This part closes the rear of a small gearmotor's case, backs up the motor and lets its two leads out. Take the case's rear rim as z = 0, plus away from the case, and the output axis as x = 0, y = 0.

The rim is 42 × 20 mm with 2.5 mm corners, centred on x = 11; the room inside is 39.6 × 17.6 mm. The motor, 20 mm across and 15 mm over its flats, has its axis at x = 20. It stands out to z = 1.6, and its 10 mm rear boss to 3.6.

At x = -7.3 and 29.3, y = ±7.3, the way is clear through the case to 1.7 mm pilot holes in the gear cover. They start at z = -24.6 and are 6.2 mm deep.

The leads are 1.2 mm thick and leave near x = 0 through a stock grommet for a 5 mm hole in a 1.2 mm wall. A tug on them must stop here, not at the motor's tags. Other leads pass behind, so stay below z = 7. We build 12,000 a year, for indoor use.

A shallow ABS tray, moulded, does all of this in 4 mm of depth. Its floor is 1.2 mm, as the grommet wants, with the 5 mm hole on the output axis, clear of the motor. A cable tie round the leads inside can't follow them through the grommet, so a tug ends on the floor.

The motor's rear boss sits in a 10.2 mm hole and stays 0.4 mm inside the outer face. Each corner has a pad, and two of them back up the motor with 0.1 mm to spare.

Outside each pad is a notch 1.3 mm deep for a screw head, which leaves a 1 mm seat. From there a 2.2 × 33 tapping screw reaches 33 - 2.7 - 24.6 = 5.7 mm into the gear cover, short of the hole's end at 6.2. The same four screws clamp lid, case and cover.

Five lugs reach 1.2 mm into the case. Four centre the lid across its width; the fifth stops it toward -x, and the motor's boss in its hole stops it toward +x, after 0.1 mm.

The part in CadQuery (millimetres):

```python
"""Motor lid. Its outer face lies at z = 0, and z runs toward the case, whose rim is at z = 4."""

import math
import cadquery as cq

DRAFT = 0.6
TAPPING_CLEAR = 2.4
CASE_L, CASE_W, CASE_R = 42, 20, 2.5
CASE_MID = 11
CASE_WALL = 1.2
LID_X = 18.4
CASE_X = 22.4
LID_H = CASE_X - LID_X
LID_NOTCH = 1.3
LID_SEAT = 1  # under the screw heads; the motor's back rests on it
LEAD_HOLE_D = 5
CASE_SCREW_IN = 2.7
CASE_SCREWS = [(CASE_MID + a * (CASE_L / 2 - CASE_SCREW_IN), b * (CASE_W / 2 - CASE_SCREW_IN)) for a in (-1, 1) for b in (-1, 1)]
MOTOR_END_D = 10
MODULE = 0.5
STAGES = ((9, 31), (10, 30), (11, 29), (10, 30))  # teeth of pinion and wheel, from the motor on
GEAR_CENTRES = MODULE * sum(STAGES[0]) / 2
MOTOR_AT = 2 * GEAR_CENTRES


def level(z, x=0):
    return cq.Workplane("XY", origin=(x, 0, z))


def case_outline(inset=0.0):
    return (
        cq.Sketch()
        .rect(CASE_L - 2 * inset, CASE_W - 2 * inset)
        .vertices()
        .fillet(max(CASE_R - inset, 0.8))
    )


def corner_blocks(r, z, height):
    """A block in each corner of the case, rounded about that corner's screw."""
    centres = [(x + math.copysign(5 - r, x - CASE_MID), y + math.copysign(5 - r, y)) for x, y in CASE_SCREWS]
    return level(z).pushPoints(centres).rect(10, 10).extrude(height).edges("|Z").fillet(r)


outside, room = case_outline(), case_outline(1.4)
notches = corner_blocks(2.4, 0, LID_NOTCH)
pads = corner_blocks(3.5, CASE_WALL, LID_H)

lid = (
    cq.Workplane("back", origin=(CASE_MID, 0, LID_H))
    .placeSketch(outside)
    .extrude(LID_H, taper=DRAFT)
    .cut(level(CASE_WALL, CASE_MID).placeSketch(room).extrude(LID_H).cut(pads))
    .cut(level(LID_NOTCH + LID_SEAT, CASE_MID).placeSketch(room).extrude(LID_H))
    .cut(notches)
)

# lugs that centre it across the case and stop it toward -x
lug_y = (CASE_W - 2 * CASE_WALL - 1.5) / 2
lugs = (
    level(CASE_WALL)
    .pushPoints([(x, y) for x in (2, MOTOR_AT - 9) for y in (-lug_y, lug_y)])
    .rect(3, 1.4)
    .moveTo(CASE_MID - CASE_L / 2 + CASE_WALL + 0.75, 0)
    .rect(1.4, 4)
    .extrude(LID_H, taper=DRAFT)
)

lid = (
    lid.union(lugs)
    .cut(level(0).pushPoints(CASE_SCREWS).circle(TAPPING_CLEAR / 2).extrude(LID_H))
    .cut(level(0).circle(LEAD_HOLE_D / 2).extrude(CASE_WALL))
    # seat of the motor's rear boss
    .cut(level(0, MOTOR_AT).circle((MOTOR_END_D + 0.2) / 2).extrude(CASE_WALL))
)

result = lid
```
